This spindle carries and turns the concave grating of a monochromator. Heights are from the top of the upper bearing's inner ring.

- Bearings: 6 mm bore, inner rings 8.2 mm outside and 5 mm high; the lower ring ends at -16 mm.
- Below them come a wave washer, 0.6 mm high at work, and a 0.7 mm clip for a 5 mm groove.
- Grating: 25 x 25 mm, 6 mm thick at its middle. The middle of its face must lie on the axis, at 25 mm.
- Gear sector: 10 mm bore, pressed on, from 2 to 6 mm. A 3 mm dowel 9.5 mm from the axis sets its angle, 19° clockwise from where the grating faces, seen from above.
- Driven on to a stop, the sector pushes sideways with up to 25 N.
- A spring passes 15.5 mm from the axis, just above the sector.
- Stray light spoils the measurement.
- We need 1,200 a year.

Everything here serves one aim: the grating's face on the axis, at a known angle to the gear.

Journal, collar and gear seat are turned in one chucking from 6061 aluminium, so they share an axis. The grating's seat is then milled 6 mm behind that axis, which puts the middle of the face on it. The dowel hole is reamed in the same set-up and so keeps its angle to the seat.

The journal is 5.99 mm, a sliding fit in the bearings. An 8 mm collar, 2 mm high, rests on the inner ring alone. The gear seat is 10.03 mm, for a press fit, with a tapered start. The sector goes on from below, up to a 28 mm flange that clears the spring by 1.5 mm. Above the flange a segment 8 mm thick backs the grating over its full height.

The side load acts 4 + 2.5 = 6.5 mm above the middle of the upper bearing. There it bends the journal by 25 x 6.5 = 163 N mm, or 163 / (π x 6³ / 32) = 8 MPa, which is little. Black anodising cuts stray light.

The model, in OpenSCAD:

```openscad
// Spindle. The origin is the middle of the grating's face, 25 mm above the top of the
// upper bearing's inner ring; z points up and the grating faces -x.

$fn = 96;

DOWEL_BORE = 2.98;
MONO_SEAT = -26;
MONO_BOSS = -40;
GEAR_Z = -23;
GEAR_T = 4;
SECTOR = [139, 183];
CLIP_Z = MONO_BOSS - 1.6;
CLIP_GROOVE = 0.75;
GRATING = [6, 25];
eps = 0.01;

function polar(radius, angle) = [radius * cos(angle), radius * sin(angle)];

SECTOR_DOWEL = polar(9.5, (SECTOR[0] + SECTOR[1]) / 2);

module bore(d, depth) {
    translate([0, 0, -depth]) cylinder(d = d, h = depth + eps);
}

// (radius, z) from the lower end up: clip groove, journal, collar, gear seat and head.
module spindle_profile() {
    clip = CLIP_Z;
    head = GEAR_Z + GEAR_T;
    journal = 2.995;
    polygon([
        [0, clip - 3],
        [2.6, clip - 3],
        [journal, clip - 2.6],
        [journal, clip - CLIP_GROOVE],
        [2.5, clip - CLIP_GROOVE],
        [2.5, clip],
        [journal, clip],
        [journal, MONO_SEAT + 1],
        [4, MONO_SEAT + 1],
        [4, GEAR_Z],
        [4.7, GEAR_Z],
        [5.015, GEAR_Z + 0.4],
        [5.015, head],
        [14, head],
        [14, GRATING[1] / 2],
        [0, GRATING[1] / 2]
    ]);
}

module spindle() {
    difference() {
        rotate_extrude() spindle_profile();

        // seat that puts the grating's face on the axis
        translate([-15, -15, -GRATING[1] / 2])
            cube([GRATING[0] + 15, 30, GRATING[1] + eps]);

        // keys the sector to that seat
        translate([SECTOR_DOWEL[0], SECTOR_DOWEL[1], -GRATING[1] / 2])
            bore(DOWEL_BORE, GRATING[1]);
    }
}

spindle();
```
